- The cylindrical middle of a small vacuum reserve tank, carried on the suction frame of a glazing robot.
- A lid closes one end and a cone the other. Both have skirts that slip 14 mm over the outside, with a bore of 140.25 mm, and are welded airtight.
- This section alone should hold at least 2.0 L.
- One side port, near the cone: a welded-in boss, 20 mm in diameter, which must stay clear of the cone's seam.
- Vacuum down to −80 kPa; knocks from glass racks; rain.
- 150 a year.

The shell is a saw cut and one drilled hole in stock tube of 140 mm. Such tube may run 1% over, up to 141.4 mm, and then does not enter the skirts' 140.25 mm. Ends that measure over 140.1 mm must be turned down to 140 mm for a length of 15 mm before welding, which takes at most 0.7 mm off the wall. S235 welds readily to the lid and cone.

With a 4 mm wall the bore is 132 mm, and 170 mm of length holds π / 4 × 1.32² × 1.70 = 2.3 L. Vacuum hardly loads it: 0.08 × 70 / 4 = 1.4 MPa round the wall. The thickness serves the welds and the knocks instead.

The port hole is 20.25 mm, an easy fit for the boss, and lies 32 mm from the cone's end. Its edge is then about 8 mm beyond the skirt, which leaves room for both seams.

CAD program (CadQuery, mm):

```python
"""Tank shell."""

import cadquery as cq

WELD_PLAY = 0.25
TANK_D = 140
TANK_WALL = 4
TANK_L = 170
PORT_Z = 32
PORT_BOSS = (20, 12)


def drill_wall(body, place, diameter, wall):
    """Hole along X through one wall, from its place on the skin inward."""
    drill = (
        cq.Workplane("YZ", origin=place)
        .circle(diameter / 2)
        .extrude(wall + 1, both=True)
    )
    return body.cut(drill)


def tank_shell(length):
    shell = (
        cq.Workplane("XY")
        .circle(TANK_D / 2)
        .circle(TANK_D / 2 - TANK_WALL)
        .extrude(length)
    )
    return drill_wall(shell, (TANK_D / 2, 0, PORT_Z), PORT_BOSS[0] + WELD_PLAY, TANK_WALL)


result = tank_shell(TANK_L)
```
